A 50 g toy drone stands on two of these, one along each side, so 200,000 are needed a year. The height datum is the flat underside of its battery bay. Two slots per side, 30.5 mm apart, have their middles 12.95 mm from the centre line. Each is 6.4 mm long and 2.4 mm wide, in a block 4.5 mm deep with free space above.

A camera housing 21.2 mm wide hangs 8.3 mm below the bay between the two sides, and must clear carpet by at least 7 mm. Take a hard landing as 5 N on one side. The piece should push in by hand and come out with a firm pull rather than break, and the same piece should fit left and right.

Each skid is a runner on two legs, 16.7 mm high, which leaves 8.4 mm under the camera. The legs bow outward by 4.4 mm to widen the stance. A 5 N landing puts 2.5 N on each leg; 2.5 x 4.4 = 11 N·mm on the 7.5 x 1.9 mm leg top is only 2.4 MPa of sideways bending. Ends and pegs are symmetrical, so one piece turned round serves the other side.

PA6 suits it because the legs flex in bad landings and the pegs must spring. Each peg is split by a 1 mm slit into a solid post and a 0.9 mm prong with a 0.55 mm barb. The barb's back leans 25°, so a firm pull frees it. A flange of 8.5 x 3.6 mm bears against the bay and takes the upward push of a landing. The foot stands 2.7 mm outboard of the flange's edge, so a hard landing also tips each leg with 2.5 x 2.7 = 6.8 N·mm. The barb feels some of that until the peg meets the sides of its slot, after about 3°; there 6.8 / 4.5 = 1.5 N on each side holds it.

The mould opens sideways across the runner, with its parting following the bow.

The model, in FreeCAD:

```python
"""Skid."""

import math
import FreeCAD as App
import Part
from FreeCAD import Vector

BAY_BOTTOM = 16.7
DRAFT = 1.5
FIT = 0.1  # a side, between mouldings
SKID_LEGS = 30.5
SKID_L, SKID_W, SKID_BOW, SKID_FOOT = 57.6, 1.9, 4.4, 24.8
SKID_T, SKID_TOE = 1.8, 2.3  # height of the runner, and of its toes at the legs
SKID_BEND = [(SKID_BOW, 2.3), (3, 10), (0, BAY_BOTTOM)]  # centre line of a leg, seen from the front
SKID_LEG = (7.5, 3.2)  # fore and aft, at the top and at the foot
SKID_SHOULDER_X, SKID_SHOULDER = (-1.9, 1.7), (8.5, 0.8)  # the flange that bears under the bay: its sides, length and thickness
SKID_PEG_X, SKID_PEG_L, SKID_SOCKET_H = (-1.35, 0.85), 6.2, 4.5
SKID_SLIT, SKID_PRONG = 1, 0.9  # each peg is a post and a sprung prong
SKID_BARB, SKID_LEAN = 0.55, 25  # the barb's back leans, so that a firm pull lets it go


def taper(height, angle=DRAFT):
    return abs(height) * math.tan(math.radians(angle))


def polyline(x, *points):
    """A polyline through points (y, z) at x."""
    return Part.makePolygon([Vector(x, y, z) for y, z in points])


def arc(x, *points):
    """An arc through three points (y, z) at x."""
    return Part.Arc(*[Vector(x, y, z) for y, z in points]).toShape()


def make_skid():
    """A runner on two bowed legs. The floor is z = 0 and the bay's underside z = BAY_BOTTOM; the legs' tops lie on x = 0, 13.2 mm from the drone's centre line, and +x is outboard."""
    top, (wide, slim) = SKID_LEGS / 2, SKID_LEG
    knee, heel = SKID_FOOT - 2.4, SKID_FOOT - slim

    # one half, on the +y side
    side = Part.Wire([
        polyline(-8, (0, 0), (SKID_L / 2 - 0.6, 0), (SKID_L / 2, 0.3), (SKID_L / 2, 1), (SKID_FOOT, SKID_TOE)),
        arc(-8, (SKID_FOOT, SKID_TOE), (knee, 9.5), (top + wide / 2, BAY_BOTTOM)),
        polyline(-8, (top + wide / 2, BAY_BOTTOM), (top - wide / 2, BAY_BOTTOM)),
        arc(-8, (top - wide / 2, BAY_BOTTOM), (knee - slim - 1.2, 9.5), (heel, SKID_T + 1)),
        polyline(-8, (heel, SKID_T + 1), (heel - 1, SKID_T), (0, SKID_T), (0, 0)),
    ])
    half_skid = Part.Face(side).extrude(Vector(16, 0, 0))

    outer, inner = ([Vector(x + s * SKID_W / 2, -SKID_L, z) for x, z in SKID_BEND] for s in (1, -1))
    front = Part.Wire([
        Part.makePolygon([outer[0], Vector(outer[0].x, -SKID_L, 0), Vector(inner[0].x, -SKID_L, 0), inner[0]]),
        Part.Arc(*inner).toShape(),
        Part.makeLine(inner[-1], outer[-1]),
        Part.Arc(*outer).toShape(),
    ])
    half_skid = half_skid.common(Part.Face(front).extrude(Vector(0, 2 * SKID_L, 0)))

    length, thickness = SKID_SHOULDER
    shoulder = Part.makeBox(SKID_SHOULDER_X[1] - SKID_SHOULDER_X[0], length, thickness,
                            Vector(SKID_SHOULDER_X[0], top - length / 2, BAY_BOTTOM - thickness))

    half, tip = SKID_PEG_L / 2, SKID_SOCKET_H + 1.6
    crest = SKID_SOCKET_H + taper(SKID_BARB - FIT, SKID_LEAN) + 0.03
    outline = [(-half, 0), (half, 0), (half, tip - 0.5), (half - 0.5, tip), (0.2 - half, tip), (-half - SKID_BARB, crest + 0.2),
               (-half - SKID_BARB, crest), (-half, crest - taper(SKID_BARB, SKID_LEAN)), (-half, 0)]
    peg = Part.Face(polyline(SKID_PEG_X[0], *[(top + y, BAY_BOTTOM + z) for y, z in outline]))
    peg = peg.extrude(Vector(SKID_PEG_X[1] - SKID_PEG_X[0], 0, 0))
    half_skid = half_skid.multiFuse([shoulder, peg]).removeSplitter()

    # the slit that frees the prong
    near = top - half + SKID_PRONG
    far, floor = near + SKID_SLIT, BAY_BOTTOM - 0.3
    spring, above = floor + SKID_SLIT / 2, BAY_BOTTOM + tip + 1
    slit = Part.Wire([
        polyline(-3, (far, spring), (far, above), (near, above), (near, spring)),
        arc(-3, (near, spring), ((near + far) / 2, floor), (far, spring)),
    ])
    half_skid = half_skid.cut(Part.Face(slit).extrude(Vector(6, 0, 0)))

    return half_skid.fuse(half_skid.mirror(Vector(0, 0, 0), Vector(0, 1, 0))).removeSplitter()


result = make_skid()
Part.show(result)
```
